- One of the landing feet of a 100 g indoor quadcopter. It also closes the motor socket from below.
- Measure from the motor axis, with z = 0 at the floor.
- The socket ends at z = 2.5, where it is 9.6 mm across. Above a 0.3 mm chamfer its bore is 8.4 mm, narrows by 0.6° per side and ends at a ledge of 6.6 mm bore at z = 8.5.
- A groove 0.2 mm deep runs round the bore between z = 3.3 and 4.2.
- Two 0.75 mm motor leads come down through the ledge and leave sideways at z = 5.7, through a slot 3.2 mm wide.
- A collar with a 10.6 mm bore must pass over the foot from below.
- Worst load: 30 N upward in a hard landing. Floors may be smooth.
- It must stay in by itself and pull out by hand when a motor is changed.
- Make 40,000 a year.

It has to grip a floor, cushion a landing and come out by hand, so it is a soft plug, injection moulded in TPE.

The stem is 8.6 mm in an 8.4 mm bore. A bead 0.2 mm high drops into the socket's groove, so the foot does not rely on friction alone, and the soft material lets the bead strip from the mould. The shoulder, 9.6 mm across, bears on the socket's end. It also clears the 10.6 mm collar by 0.5 mm all round.

The inside is hollow above a 1.4 mm sole. That gives the leads room to turn and keeps the walls thin enough to cool evenly. A notch in the stem, open at the top and reaching down to z = 4.4, lets the leads out. The stem stops 0.9 mm short of the ledge, which backs it up if the shoulder yields at 30 N. The sole is flat with a rounded edge.

CAD program (FreeCAD, mm):

```python
"""Foot. A hollow plug with a flat, round-edged sole; the notch toward -X passes the motor's leads."""

import math
import FreeCAD as App
import Part
from FreeCAD import Vector

FINE_DRAFT = 0.6
SOCKET_FOOT = 2.5
FOOT_BORE = 8.4
GRIP = 0.2
LEAD_SLOT = 3.2
FOOT_D = 9.6
FOOT_STEM_TOP, BEAD_Z, BEAD_OUT = 7.6, 3.7, 0.2  # a bead on the foot's stem lies in a groove of the socket


def lean(height, angle=FINE_DRAFT):
    """How far a drafted face moves sideways over this height."""
    return height * math.tan(math.radians(angle))


def rectangle(x0, x1, y0, y1, z):
    return Part.makePolygon([Vector(x, y, z) for x, y in ((x0, y0), (x1, y0), (x1, y1), (x0, y1), (x0, y0))])


def prism(x0, x1, y0, y1, z0, z1, angle):
    """The rectangle drawn from z0 to z1; with a draft angle it narrows toward z1."""
    d = lean(abs(z1 - z0), angle)
    return Part.makeLoft([rectangle(x0, x1, y0, y1, z0), rectangle(x0 + d, x1 - d, y0 + d, y1 - d, z1)], True, True)


def turned(points):
    """A profile (r, z) turned about Z; a third number rounds that corner."""
    corners = [Vector(p[0], 0, p[1]) for p in points]
    face = Part.Face(Part.makePolygon(corners + corners[:1]))
    solid = face.revolve(Vector(0, 0, 0), Vector(0, 0, 1), 360)
    for r, z, radius in (p for p in points if len(p) > 2):
        rim = [e for e in solid.Edges if isinstance(e.Curve, Part.Circle)
               and abs(e.Curve.Radius - r) < 1e-4 and e.Curve.Center.isEqual(Vector(0, 0, z), 1e-4)]
        solid = solid.makeFillet(radius, rim)
    return solid


def bead(r):
    """The profile of the foot's bead, or of its groove, on this radius."""
    return [(r, BEAD_Z - 0.4), (r + BEAD_OUT, BEAD_Z - 0.2), (r + BEAD_OUT, BEAD_Z + 0.1), (r, BEAD_Z + 0.5)]


stem = (FOOT_BORE + GRIP) / 2
foot = turned([(0, 0), (FOOT_D / 2 - 0.3, 0, 1.8), (FOOT_D / 2, SOCKET_FOOT), (stem, SOCKET_FOOT), *bead(stem), (stem - lean(2.9), FOOT_STEM_TOP - 0.5),
               (stem - 0.45, FOOT_STEM_TOP), (stem - 1.2, FOOT_STEM_TOP), (stem - 1.35, 1.4, 1), (0, 1.4)])
foot = foot.cut(prism(-6, 0, -LEAD_SLOT / 2 - 0.2, LEAD_SLOT / 2 + 0.2, FOOT_STEM_TOP, 4.4, 3))

result = foot
Part.show(result)
```
